- Joins a sliding carriage on an upright column to the horizontal plate that carries a camera. There is one on each side.
- Datum: the carriage's lower end, at the middle of its depth; y rear, z up.
- Carriage: flat upright face, 139.7 mm deep and 71.4 mm high, with four 6.6 mm holes at y ±60.3, z 16.65 and 54.75. Its M6 × 16 screws pass 8.45 mm of carriage wall first.
- Camera plate: 6.35 mm thick, lying at z 71.4. M4 × 16 screws on 0.8 mm washers come down at y −30, 10 and 50; 3 mm dowels at y −15 and 35.
- Load: a hand leaning on one side with 50 N, and half of about 20 N weight, so 60 N. The corner must stay square.
- 40 a year.

Stress is tiny at 60 N. The screws in the top edge decide the thickness. An M4 thread in a 6.35 mm edge would have 1.2 mm of metal on either side; in 9.5 mm plate it has 2.75 mm.

The plate covers the carriage's whole face, 139.7 × 71.4 mm, so the joint is as wide and high as it can be and keeps the corner square.

Four M6 threads go right through. The carriage's screws reach 7.5 mm into them and don't come out on the far side. The top edge has three M4 threads, 10.5 mm deep, for the 8.85 mm of screw that arrives. Two reamed holes hold the dowels by a press fit, 4.5 mm deep, so the pins stay here when the camera plate is lifted off.

It is milled from 6061 plate and anodised black. The shape is symmetrical from face to face, so the same piece serves on both sides.

The part in CadQuery (millimetres):

```python
"""Side plate."""

import cadquery as cq

PITCH = {2: 0.4, 2.5: 0.45, 3: 0.5, 4: 0.7, 5: 0.8, 6: 1, 8: 1.25}
CORE = {2: 1.6, 2.5: 2.05, 3: 2.5, 4: 3.3, 5: 4.2, 6: 5, 8: 6.8}
LEAD_IN = 0.4  # chamfer at the mouths of the dowel holes
DOWEL_IN = 4.5
DOWEL_PRESS = 2.98
THREE_EIGHTHS = 9.5
CARRIAGE_H = 71.4
CARRIAGE_L = 139.7
CARRIAGE_HOLES, CARRIAGE_FLANGE_Y = (-19.05, 19.05), 60.3
SIDE_SCREWS, SIDE_DOWELS = (-30, 10, 50), (-15, 35)
SIDES = (-1, 1)


def drilled(mouth, d, depth):
    """A revolved cutter: the profile of the mouth, then a drill's core and point."""
    return (
        cq.Workplane("XZ")
        .polyline([(0, 0), *mouth, (d / 2, -depth), (0, -depth - 0.3 * d)])
        .close()
        .revolve(360, (0, 0), (0, 1))
        .val()
    )


def tapped(m, depth):
    """A blind thread, with its core hole three pitches deeper."""
    mouth = [(m / 2, 0), (m / 2, -depth), (CORE[m] / 2, -depth)]
    return drilled(mouth, CORE[m], depth + 3 * PITCH[m])


def reamer_pilot(d):
    """The stock drill that goes before a reamer."""
    return round(20 * (d - 0.2)) / 20


def reamed(d, depth):
    """A blind reamed hole, with its pilot a little deeper."""
    pilot = reamer_pilot(d)
    mouth = [(d / 2 + LEAD_IN, 0), (d / 2, -LEAD_IN), (d / 2, -depth), (pilot / 2, -depth)]
    return drilled(mouth, pilot, depth + 0.6)


t = THREE_EIGHTHS
screw_hole = tapped(4, 10.5)
dowel_hole = reamed(DOWEL_PRESS, DOWEL_IN)

plate = (
    cq.Workplane("XY")
    .box(t, CARRIAGE_L, CARRIAGE_H, centered=(True, True, False))
    .copyWorkplane(cq.Workplane("YZ", origin=(t / 2, 0, CARRIAGE_H / 2)))
    .pushPoints([(s * CARRIAGE_FLANGE_Y, z) for s in SIDES for z in CARRIAGE_HOLES])
    .hole(6)
    .copyWorkplane(cq.Workplane("XY", origin=(0, 0, CARRIAGE_H)))
    .pushPoints([(0, y) for y in SIDE_SCREWS])
    .cutEach(lambda loc: screw_hole.moved(loc), True)
    .pushPoints([(0, y) for y in SIDE_DOWELS])
    .cutEach(lambda loc: dowel_hole.moved(loc), True)
)

result = plate
```
